- Turns the straight travel of a hand-cranked nut into rotation of a cross shaft, which racks a circuit breaker in and out. Two work side by side.
- Datum: y back from the breaker's front, z up from the floor, x from the middle; mm, breaker connected.
- Pinion: 18 teeth, module 2, 20°, axis at y 228, z 28, teeth at x 32 to 44.7 (mirrored on the other side).
- Nut plate: 3.04 thick, underside at z 3.14, side edge at x ±32, rear end at y 205. The rack moves with it, 23.7 forward from here.
- The cradle's floor lies at z 3.04, under both.
- Force: 4100 N at the nut, so 2050 N for each rack, in both directions. Slow and greased.
- 4000 a year.

Each rack needs teeth level with the pinion and a plain length beside the nut plate. Bright S355 bar is sawn and milled to height, and its gaps are milled with a rack cutter of module 2. This steel welds readily to the plate.

- **Height:** the pitch line is at 28 − 18 = z 10, and the teeth end at z 12. The underside is flush with the nut plate at z 3.14, so the pinion's downward push goes into the cradle's floor after 0.1 mm.
- **Teeth:** the pinion's contact wanders from y 228 to 251.7 along the rack. Eight gaps, centred from y 215.4 to 259.4, cover that with a margin at both ends.
- **Plain end:** the rack starts at y 165 and so lies along 40 mm of the plate's edge for the weld.
- **Width:** 12.7 mm, as wide as the pinion. With 2050 N at a tooth's tip, 4.5 mm above a root 4.86 mm thick, the stress is 2050 × 4.5/(12.7 × 4.86²/6) = 185 MPa.

The model, in CadQuery:

```python
"""Rack, drawn in the side view: x here is the brief's y, y is the brief's z, and z runs across the width from 0 to 12.7."""

import math
import cadquery as cq

T3 = 3.04
CROSS_SHAFT = (228, 28)
PINION_WIDE = 12.7
PINION_MODULE = 2
PINION_TEETH = 18
PINION_R = PINION_MODULE * PINION_TEETH / 2
BACKLASH = 0.2
SLIDE_Z = T3 + 0.1
RACK_ENDS, RACK_LINE, RACK_GAPS = (165, 264), CROSS_SHAFT[1] - PINION_R, [CROSS_SHAFT[0] + k * math.pi * PINION_MODULE for k in range(-2, 6)]

flank = [(math.pi * PINION_MODULE / 4 + BACKLASH / 4 + h * math.tan(math.radians(20)), RACK_LINE + h) for h in (-1.25 * PINION_MODULE, PINION_MODULE)]

gap = (
    cq.Workplane("XY")
    .polyline(flank + [(-x, y) for x, y in reversed(flank)])
    .close()
    .extrude(PINION_WIDE)
)

result = cq.Workplane("XY", origin=(RACK_ENDS[0], SLIDE_Z, 0)).box(
    RACK_ENDS[1] - RACK_ENDS[0],
    RACK_LINE + PINION_MODULE - SLIDE_Z,
    PINION_WIDE,
    centered=False,
)
for x in RACK_GAPS:
    result = result.cut(gap.translate((x, 0, 0)))
```
